On our tile saw the 45° stop is a screw that runs against a fixed post. Design the post. There is one at each end of the machine, so 6,000 a year.

It stands on a flat steel support, over an M8 weld nut, and an M8 × 30 button-head screw with a 14 mm head goes through it. At one end a 1.5 mm pointer is clamped under that head. The tilting plate moves past it with a 15 mm wide arc slot; the plate lies against the support and its raised parts reach 7 mm out. The tip of an M5 stop screw meets the post from the side, with its axis 15 mm from the support.

A hand leaning on the rail with 60 N, 250 mm from the pivot, presses the screw on the post, which sits at 110 mm: about 140 N. Water and grit get there.

The post has to be round, as the slot slides past it and the stop screw should meet the same shape whatever way it is turned. That makes it a plain turned bush in free-cutting steel 11SMnPb30, cut from bar, tumbled and zinc plated.

Outside it is 14 mm, which leaves 0.5 mm to each side in the slot and matches the screw's head. The bore is 8.2 mm for the M8 screw.

It is 20 mm long. The M5 tip covers 12.5 to 17.5 mm from the support, so all of it lands on the bush, and at least 8.5 mm of the M8 screw is left for the support and its nut.

At the support the load bends it by 140 × 15 = 2,100 N·mm. The tube's section modulus is about 238 mm³, so the stress is only 9 MPa.

The part in CadQuery (millimetres):

```python
"""Stop bush."""

import cadquery as cq

BUSH_D = 14
BUSH_BORE = 8.2
BUSH_L = 20

result = (
    cq.Workplane("XY")
    .circle(BUSH_D / 2)
    .circle(BUSH_BORE / 2)
    .extrude(BUSH_L)
)
```
